We need the sheet for a small servo motor's stator core, 16.5 mm long, which surrounds a 23 mm rotor with eight poles turning at up to 4500 rpm; 50,000 motors are built a year. Each of twelve teeth, the first at 15° from the x axis, carries 72 turns of wire 0.266 mm over the enamel, laid by a 0.8 mm nozzle through slot mouths lined with 0.125 mm film on both sides. Measured from the shaft's axis, the sheet must stay within a 37 mm square whose corners at 135° and 315° are hollowed to 13 mm radius about points 30.8 mm out, and must pass two 5 mm tubes at (14.8, 14.8) and (−14.8, −14.8) mm and a 1.5 mm wire at (16.5, 10.3) mm.

At 4500 rpm eight poles reverse the flux at 300 Hz. I take 0.5 mm M400-50A: thinner sheet would lose less, but means more sheets to punch and stack. The stack takes 33 sheets, and a progressive die suits 1.65 million a year.

The bore is 23.8 mm, which leaves a 0.4 mm air gap. The slot mouth is 1.3 mm, so that 1.05 mm stays free between the films for the nozzle. Teeth 2.8 mm wide leave each coil side about 6.2 mm², and 72 turns take 4.0 mm² of it.

Neighbouring teeth are 120° apart in phase, so the yoke behind the slots carries up to 1/√3, or 0.58, of a tooth's peak flux, and would need 1.6 mm to run no denser than the teeth. With slots ending 16.4 mm out along the tooth, it has about 1.5 mm at its thinnest, both at the flats and by the hollowed corners. There the flux is about 8% denser than in the teeth, and the yoke saturates first; I accept that over such short stretches, to keep the coils' room. The tubes' holes, 5.05 mm, sit in the two full corners, where 2 mm of steel still lies between them and the slots' depth. The slots' corners are rounded to 0.25 mm.

The part in CadQuery (millimetres):

```python
"""Lamination."""

import math
import cadquery as cq

SIDE = 40
CORNER_R = 2
RELIEF_R = 11.5  # two corners are hollowed along the body for the mounting screws and their key
RELIEF_AXIS = 30.8
RELIEF_ANGLE = 135
EDGE_R = 0.8
TEETH = 12
HALF_PITCH = 180 / TEETH
SHEET_T = 0.5
CORE_D = 37
ROTOR_D = 23
AIR_GAP = 0.4
BORE_D = ROTOR_D + 2 * AIR_GAP
TOOTH_W = 2.8
SHOE_BACK = 12.6
SLOT_ROOT = 16.4
SLOT_MOUTH = 1.3
PUNCH_R = 0.25
RESIN_SKIN = (SIDE - CORE_D) / 2
EARTH_PIN_PLACE = (16.5, 10.3)
TIE_XY = 14.8
TIE_SLEEVE = 5  # outside
CORE_PLAY = 0.05  # of the sleeves in the sheets' holes
EARTH_HOLE = 1.7


def lean(length, angle):
    """How far a line slanting at that angle strays sideways over that length."""
    return length * math.tan(math.radians(angle))


def both(x, y):
    return [(x, y), (-x, -y)]


def core():
    """37 across the flats; its two full corners take the tie sleeves and the earth pin."""
    return (
        cq.Workplane("XY")
        .rect(CORE_D, CORE_D)
        .extrude(SHEET_T)
        .polarArray(RELIEF_AXIS, RELIEF_ANGLE, 360, 2)
        .circle(RELIEF_R + RESIN_SKIN)
        .cutBlind(SHEET_T)
        .edges("|Z")
        .filter(lambda e: e.Center().x * e.Center().y > 0)
        .fillet(CORNER_R + 0.5)
        .edges("|Z")
        .filter(lambda e: e.Center().x * e.Center().y < 0)
        .fillet(EDGE_R)
    )


def slot():
    """The slot on +x, with its mouth run on into the bore."""
    flank, mouth = -TOOTH_W / 2, SLOT_MOUTH / 2
    a = math.radians(HALF_PITCH)
    half = [
        (BORE_D / 2 - 0.6, mouth),
        (SHOE_BACK / math.cos(a) - lean(mouth, HALF_PITCH), mouth),
    ]
    for x in (SHOE_BACK, SLOT_ROOT):
        half.append((x * math.cos(a) - flank * math.sin(a), x * math.sin(a) + flank * math.cos(a)))
    points = [*half, (SLOT_ROOT / math.cos(a), 0), *[(x, -y) for x, y in reversed(half)]]
    return cq.Workplane("XY").polyline(points).close().extrude(SHEET_T).edges("|Z").fillet(PUNCH_R)


lamination = core().cut(cq.Workplane("XY").circle(BORE_D / 2).extrude(SHEET_T))

slot_tool = slot()
for i in range(TEETH):
    lamination = lamination.cut(slot_tool.rotate((0, 0, 0), (0, 0, 1), i * 360 / TEETH))

tie_holes = cq.Workplane("XY").pushPoints(both(TIE_XY, TIE_XY)).circle((TIE_SLEEVE + CORE_PLAY) / 2).extrude(SHEET_T)
earth_hole = cq.Workplane("XY").pushPoints([EARTH_PIN_PLACE]).circle(EARTH_HOLE / 2).extrude(SHEET_T)

result = lamination.cut(tie_holes).cut(earth_hole)
```
